This link joins shoulder and elbow of a 6 kg robot, 1,500 a year. Datum: shoulder axis on the robot's middle plane; x forward, y left, z up the arm, in mm.

- Shoulder reducer: turning case, flange face y −72, register Ø140, 24 M6 threads on Ø158. Peak 1,029 N m.
- Elbow reducer: carrier face y −121 at z 614, register Ø104, six M10 threads on Ø70, three forward and three rearward, at 0° and ±35° from the x axis. Peak 412 N m.
- Fixed stops, Ø26, y −68 to −88, at x, z (−82, −70) and (−29, −104). The arm meets them about 92° back and 157° forward.
- The elbow's dog, 38 wide, 94 from its axis at y −92, stops pointing 40° below forward and 26° below rearward. A Ø25 × 12 buffer with M6 stud takes 19 kN each way.
- Two Ø38 conduits enter from the right. Wires pass between them, held by 9.5 thick clamps of Ø36 bore at y −141, z 172 and 390. Each clamp has two M5 threads at x ±29, facing right, and slides on two Ø6 pins at x ±20.
- A Ø4 gauge pin through the arm into the next link sets each joint's zero: 95 from the shoulder axis, 28° above forward, and 76 from the elbow axis, 7° above forward.
- Keep it light.

Every kilogram here loads the shoulder, so the arm is A356. A hollow link with two hubs suits sand casting round one long core, with the mould parting at y −110.

The shank is a D-shaped box 108 mm wide, with an 8 mm outer wall. The wires run inside it, and a slot near each end admits a conduit. Cast ledges and cradles locate the clamps.

The shoulder hub is Ø180 and takes 18 M6 screws. At peak torque each carries 1,029 / (0.079 × 18) = 720 N. The missing six would lie under the shank. The elbow hub is Ø140, with a dish for the six M10 heads.

A block 108 mm wide above the shoulder meets the stops. Each stop's centre is then 54 + 13 = 67 mm off the arm's centreline at 108 mm radius, or 38°, which gives the wanted travel. A curved bar across the inner face carries a buffer on each end, square to the dog.

CAD program (CadQuery, mm):

```python
"""Lower arm."""

import math
import cadquery as cq

ARM_LENGTH = 614
DRAFT = 1.5
LEAD = 0.5  # lead-in chamfer of the seats
PITCH = {3: 0.5, 4: 0.7, 5: 0.8, 6: 1, 8: 1.25, 10: 1.5, 12: 1.75}
CLEAR = {3: 3.4, 4: 4.5, 5: 5.5, 6: 6.6, 8: 9, 10: 11, 12: 13.5}
SINK = {3: 6.5, 4: 8, 5: 10, 6: 11, 8: 15, 10: 18, 12: 20}
ZERO_PIN = 4  # an axis is at its zero when a gauge pin of this size passes from one link into the next
GLAND = 1.5  # depth of the recess for an O-ring of 2 mm cord
FACE_RING_D = 46
MOUNT_WALL = 28
CLAMP_D, CRADLE_DROP = 36, 9  # the clamps squeeze each conduit's end on its bush; a cradle ends this far short of the middle
ARM_PARTING, ARM_OUT, ARM_IN, ARM_HALF, ARM_WALL = -110, -182, -100, 54, 8
SHANK_SLOPE = (10, 100)  # where the outer face rises out of the shoulder hub
SHOULDER_HUB_R, ELBOW_HUB_R = 90, 70
SHOULDER_HUB_WALL = 10
ELBOW_HUB_Y, ELBOW_DISH_Y, ELBOW_CARRIER_Y = -143, -138, -121
SADDLE_Z, SADDLE_SCREW_X, SADDLE_Y, SADDLE_THICK = (172, 390), 29, -141, 9.53
SADDLE_PIN_X = 20
SADDLE_PIN_HOLE = 5.98  # 6 P7: the pins go in from outside, and only their press fit keeps them there
ELBOW_RING_R = 77
DOG_ANGLE = 45
DOG_HALF = 19
DOG_Y = -104
DOG_MEETS = (-85.3, 161)
BUFFER_D, BUFFER_HEIGHT, BUFFER_STUD, BUFFER_R, BUFFER_Y = 25, 12, 10, 94, -92  # each takes the 50 J of an overrun in 5 mm, at 19 kN
MAIN_REDUCER = {"pcd": 158, "body": 140}
ELBOW_REDUCER = {"body": 122, "output": 104, "screw_pcd": 70}
CASE_FLANGE = (28, 44)
WAYS = {"+Y": (0, 1, 0), "-Y": (0, -1, 0)}


def turned(axis, angle):
    return cq.Location((0, 0, 0), axis, angle)


def at(x, y, z, way, turn=0):
    """A place whose z axis points that way."""
    return cq.Location(cq.Plane((x, y, z), (1, 0, 0), WAYS[way])) * turned((0, 0, 1), turn)


def polar(r, angle):
    return r * math.cos(math.radians(angle)), r * math.sin(math.radians(angle))


def circle_of(pcd, angles, place):
    return [place * cq.Location((*polar(pcd / 2, angle), 0)) for angle in angles]


def side(y):
    """The sketch plane (x, z) at y; it faces right."""
    return cq.Plane.XZ(origin=(0, y, 0))


def level(z):
    return cq.Plane.XY(origin=(0, 0, z))


def rounded(corners):
    """The circles that round a convex polygon's corners (u, v, radius), given anticlockwise."""
    circles = []
    for k, (u, v, r) in enumerate(corners):
        here = cq.Vector(u, v)
        back, on = ((cq.Vector(*corners[i][:2]) - here).normalized() for i in (k - 1, (k + 1) % len(corners)))
        centre = here + (back + on).normalized() * (r / math.sin(back.getAngle(on) / 2))
        circles.append((centre.x, centre.y, r))
    return circles


def oblong(u0, u1, v0, v1, r):
    return rounded([(u0, v0, r), (u1, v0, r), (u1, v1, r), (u0, v1, r)])


def outline(plane, circles, inset=0):
    """A band that is drawn anticlockwise round circles (u, v, radius)."""
    circles = [(u, v, r - inset) for u, v, r in circles]
    if len(circles) == 1:
        u, v, r = circles[0]
        return cq.Workplane(plane).moveTo(u, v).circle(r)
    runs = []
    for (ua, va, ra), (ub, vb, rb) in zip(circles, circles[1:] + circles[:1]):
        length = math.hypot(ub - ua, vb - va)
        out = math.atan2(vb - va, ub - ua) - math.acos((ra - rb) / length)
        du, dv = math.cos(out), math.sin(out)
        runs.append(((ua + du * ra, va + dv * ra), (ub + du * rb, vb + dv * rb)))
    band = cq.Workplane(plane).moveTo(*runs[0][0])
    for (_, end), (after, _) in zip(runs, runs[1:] + runs[:1]):
        band = band.lineTo(*end).tangentArcPoint(after, relative=False)
    return band.close()


def prism(plane, circles, height):
    return outline(plane, circles).extrude(height)


def drafted(y, circles, height, edge=0):
    """A cast boss or pocket that narrows away from the plane at y, with its far edge rounded."""
    near = outline(side(y), circles).val()
    far = outline(side(y - height), circles, abs(height) * math.tan(math.radians(DRAFT))).val()
    boss = cq.Workplane(obj=cq.Solid.makeLoft([near, far], True))
    if edge:
        boss = boss.faces("<Y" if height > 0 else ">Y").edges().fillet(edge)
    return boss


def spun(corners, *places):
    """A body of revolution from corners (r, z) or (r, z, fillet), at each place."""
    points = [corner[:2] for corner in corners]
    section = cq.Sketch().polygon([*points, points[0]])
    for r, z, radius in (corner for corner in corners if len(corner) == 3):
        section = section.vertices(cq.selectors.NearestToPointSelector((r, z, 0))).fillet(radius).reset()
    body = cq.Workplane("XZ").placeSketch(section).revolve(360, (0, 0, 0), (0, 1, 0))
    return cq.Workplane("XY").newObject([body.val().moved(place) for place in places])


def tapped(m, depth, places):
    """A blind thread, with its drill below."""
    drill, deep = round(m - PITCH[m] + 0.01, 1), depth + 3 * PITCH[m]
    return spun([(0, 0), (m / 2, 0), (m / 2, -depth), (drill / 2, -depth), (drill / 2, -deep), (0, -deep)], *places)


def drilled(d, depth, places):
    return spun([(0, 0), (d / 2, 0), (d / 2, -depth), (0, -depth)], *places)


def seat(d, depth, place):
    """A finely bored hole with a lead-in."""
    return spun([(0, 0), (d / 2 + LEAD, 0), (d / 2, -LEAD), (d / 2, -depth), (0, -depth)], place)


def counterbored(m, sunk, depth, places):
    head, shank = SINK[m] / 2, CLEAR[m] / 2
    return spun([(0, 0), (head, 0), (head, -sunk), (shank, -sunk), (shank, -depth), (0, -depth)], *places)


CARRIER_ANGLES = [middle + turn for middle in (90, 270) for turn in (-35, 0, 35)]
SHOULDER_ZERO, ELBOW_ZERO = polar(95, 28), polar(76, 7)  # the gauge pin's places, from each axis
SHOULDER_SEAT_Y = -MOUNT_WALL - CASE_FLANGE[1]
SHOULDER_SCREWS = circle_of(MAIN_REDUCER["pcd"], [142.5 + 15 * k for k in range(18)], at(0, ARM_PARTING, 0, "-Y"))
ELBOW_AXIS = at(0, 0, ARM_LENGTH, "+Y", -90)
ELBOW_DRIVE = at(0, ELBOW_CARRIER_Y, ARM_LENGTH, "+Y", 90)
ELBOW_SKIRT_Y = -104
ELBOW_CARRIER_SCREWS = circle_of(ELBOW_REDUCER["screw_pcd"], CARRIER_ANGLES, at(0, ELBOW_DISH_Y, ARM_LENGTH, "-Y", 90))
SADDLE_SCREWS = [at(x, ARM_OUT - 1, z, "-Y") for z in SADDLE_Z for x in (-SADDLE_SCREW_X, SADDLE_SCREW_X)]
SHOULDER_GREASE = [at(x, ARM_PARTING, -16, "-Y") for x in (34, -34)]  # the inlet, and the air bleed of the first filling; the outlet is in the link that carries this arm
ELBOW_GREASE = at(0, ELBOW_DISH_Y - 3, ARM_LENGTH, "-Y")  # into the carrier's bore
BUFFER_SEATS = [
    at(0, BUFFER_Y, ARM_LENGTH, "-Y", DOG_ANGLE + angle)
    * cq.Location((BUFFER_R, 0, 0))
    * turned((1, 0, 0), hand * (90 - DRAFT))
    * turned((0, 0, 1), 90 + 90 * hand)
    * cq.Location((0, 0, DOG_HALF + BUFFER_HEIGHT))
    * turned((0, 1, 0), 180)
    for angle, hand in zip(DOG_MEETS, (1, -1))
]  # z points at the dog, y out of the arm's inner face
ARM_EARTH = at(20, ARM_PARTING + 1, 112, "-Y")  # on a bare spot face behind the lower slot
SADDLE_PINS = [at(x, ARM_IN + 3, z, "+Y") for z in SADDLE_Z for x in (-SADDLE_PIN_X, SADDLE_PIN_X)]
ZERO_LUGS = [(*SHOULDER_ZERO, 0, -20), (*ELBOW_ZERO, ARM_LENGTH, 26)]  # x and z from the hub, the hub's z, height over the parting
ARM_HOLES = [
    seat(MAIN_REDUCER["body"], 9, at(0, SHOULDER_SEAT_Y, 0, "+Y")),
    drilled(ELBOW_REDUCER["body"] + 4, ELBOW_SKIRT_Y - ELBOW_CARRIER_Y - 3, [at(0, ELBOW_SKIRT_Y, ARM_LENGTH, "+Y")]),
    seat(ELBOW_REDUCER["output"], 3, ELBOW_DRIVE * cq.Location((0, 0, 3))),
    drilled(FACE_RING_D, GLAND, [ELBOW_DRIVE]),
    drilled(SADDLE_PIN_HOLE, ARM_IN + 3 - ARM_PARTING, SADDLE_PINS),
    drilled(15, 2, [ARM_EARTH * cq.Location((0, 0, 2))]),
    counterbored(6, 7, SHOULDER_SEAT_Y - ARM_PARTING, SHOULDER_SCREWS),
    counterbored(10, 7, ELBOW_CARRIER_Y - ELBOW_DISH_Y, ELBOW_CARRIER_SCREWS),
    counterbored(5, 3, SADDLE_Y - CRADLE_DROP - ARM_OUT + 1, SADDLE_SCREWS),
    *[drilled(ZERO_PIN, abs(height), [at(x, ARM_PARTING - max(height, 0), hub + z, "-Y")]) for x, z, hub, height in ZERO_LUGS],
    drilled(8, SHOULDER_HUB_WALL, SHOULDER_GREASE),
    drilled(8, ELBOW_CARRIER_Y - GLAND - (ELBOW_DISH_Y - 3), [ELBOW_GREASE]),
    tapped(6, BUFFER_STUD + 2, BUFFER_SEATS),
    tapped(5, 10, [ARM_EARTH]),
]


def ease(z, z0, z1):
    """Rises smoothly from 0 at z0 to 1 at z1."""
    share = min(max((z - z0) / (z1 - z0), 0), 1)
    return share * share * (3 - 2 * share)


def shank_section(z):
    """A D section, widest on the parting: it flares into both hubs, and its outer face sinks toward them."""
    low, high = 1 - ease(z, *SHANK_SLOPE), ease(z, 425, 600)
    half = ARM_HALF + 2 * ease(z, 170, 60) + 13 * ease(z, 440, 650)
    out = ARM_OUT + (ARM_PARTING + 2 - ARM_OUT) * low + (ELBOW_HUB_Y + 2 - ARM_OUT) * high
    widest = ARM_PARTING + 16 * ease(z, 70, 0)
    belly = ARM_IN - widest + 25 * ease(z, 200, 40)
    r = 19 - 11 * high - 13 * low
    lean = (widest - out - r) * math.tan(math.radians(DRAFT))
    return outline(level(z), [(half - lean - r, out + r, r), (half - belly, widest, belly), (belly - half, widest, belly), (r + lean - half, out + r, r)]).val()


def buffer_bar():
    """A curved bar across the arm's inner face, with a buffer on each end"""
    top = BUFFER_Y + BUFFER_D / 2
    bar = spun([(BUFFER_R - 14, ARM_PARTING), (BUFFER_R + 20, ARM_PARTING), (BUFFER_R + 19, top, 4), (BUFFER_R - 13, top, 4)], ELBOW_AXIS)
    for place in BUFFER_SEATS:
        bar = bar.cut(cq.Workplane(cq.Plane(place)).box(500, 500, 300, centered=(True, True, False)))
    return bar


def arm_form():
    sections = [shank_section(z) for z in (*range(SHANK_SLOPE[0], 150, 15), *range(164, ARM_LENGTH + 1, 30))]
    hub = [(0, ELBOW_SKIRT_Y), (ELBOW_HUB_R - 0.2, ELBOW_SKIRT_Y), (ELBOW_HUB_R, ARM_PARTING), (ELBOW_HUB_R - 1, ELBOW_HUB_Y, 6), (0, ELBOW_HUB_Y)]
    form = (
        cq.Workplane(obj=cq.Solid.makeLoft(sections))
        .union(drafted(ARM_PARTING, [(0, 0, SHOULDER_HUB_R)], ARM_PARTING - SHOULDER_SEAT_Y))
        .union(drafted(ARM_PARTING, oblong(-ARM_HALF, ARM_HALF, 50, 98, 10), ARM_PARTING - SHOULDER_SEAT_Y + 2, edge=2))  # block that meets the shoulder's fixed stops
        .union(spun(hub, ELBOW_AXIS))
    )
    for x, z, middle, height in ZERO_LUGS:
        form = form.union(drafted(ARM_PARTING, [(0.85 * x, middle + 0.85 * z, 8), (x, middle + z, 5.5)], height, edge=1.5))
    x, z = polar(BUFFER_R, -54)
    for height in (-10, 18):  # boss behind the front buffer
        form = form.union(drafted(ARM_PARTING, [(x, ARM_LENGTH + z, 13)], height, edge=6 if height > 0 else 0))
    form = form.union(drafted(ARM_PARTING, rounded([(-42, 478, 7), (-42, 606, 7), (-90, 529, 7)]), 16, edge=5))  # gusset behind the rear one
    form = form.union(buffer_bar())
    floor = DOG_Y - 2.5 - BUFFER_Y
    for place in BUFFER_SEATS:  # room for buffer and dog
        form = form.cut(prism(cq.Plane(place), rounded([(-21, floor, 3), (21, floor, 3), (22, 20, 3), (-22, 20, 3)]), 50))
    dish = [(0, ELBOW_DISH_Y - 3), (13, ELBOW_DISH_Y - 3, 2), (15, ELBOW_DISH_Y), (49, ELBOW_DISH_Y, 4), (62, ELBOW_DISH_Y - 22), (0, ELBOW_DISH_Y - 22)]
    return (
        form.cut(spun(dish, ELBOW_AXIS))
        .cut(drafted(SHOULDER_SEAT_Y + 6, [(0, 0, 67.5)], SHOULDER_SEAT_Y + 6 - ARM_PARTING - SHOULDER_HUB_WALL, edge=4))  # grease room
    )


ARM_PASSAGE = rounded([(-45, ARM_OUT + ARM_WALL, 10), (45, ARM_OUT + ARM_WALL, 10), (46, ARM_PARTING, 6), (-46, ARM_PARTING, 6)])
LOWER_SLOT = [(0, 88, 28), (0, 132, 28)]
UPPER_SLOT = [(-4, 468, 24), (14, 526, 10), (-34, 526, 10)]


def arm_room():
    """The harness passage, with a slot and a cradle for each conduit."""
    ends = oblong(-42, 42, ARM_PARTING - 14, ARM_PARTING, 6), oblong(-42, 30, -148, ARM_PARTING, 8)
    sections = [outline(level(z), section).val() for z, section in ((52, ends[0]), (96, ARM_PASSAGE), (428, ARM_PASSAGE), (518, ends[1]))]
    room = cq.Workplane(obj=cq.Solid.makeLoft(sections, True))
    clamps = cq.Workplane("XY", origin=(0, SADDLE_Y, 0)).circle(CLAMP_D / 2).extrude(ARM_LENGTH)
    for z, inward in zip(SADDLE_Z, (1, -1)):
        room = room.cut(prism(side(SADDLE_Y - CRADLE_DROP), oblong(-ARM_HALF, ARM_HALF, z - 7, z + 7, 1), 40).cut(clamps))
        ledge = z + inward * (SADDLE_THICK / 2 + 4.7)
        for x in (-SADDLE_SCREW_X, SADDLE_SCREW_X):
            room = room.cut(prism(side(ARM_IN), [(x, ledge, 4), (2 * x, ledge, 4)], ARM_IN - ARM_OUT))
    return room.union(prism(side(ARM_OUT - 20), LOWER_SLOT, -80)).union(prism(side(ARM_OUT - 20), UPPER_SLOT, -80))


arm = (
    arm_form()
    .cut(arm_room())
    .cut(prism(side(ELBOW_SKIRT_Y), [(0, ARM_LENGTH, ELBOW_RING_R)], ELBOW_SKIRT_Y - ARM_IN - 5))  # clears the reducer's screws
)
for holes in ARM_HOLES:
    arm = arm.cut(holes)

result = arm
```
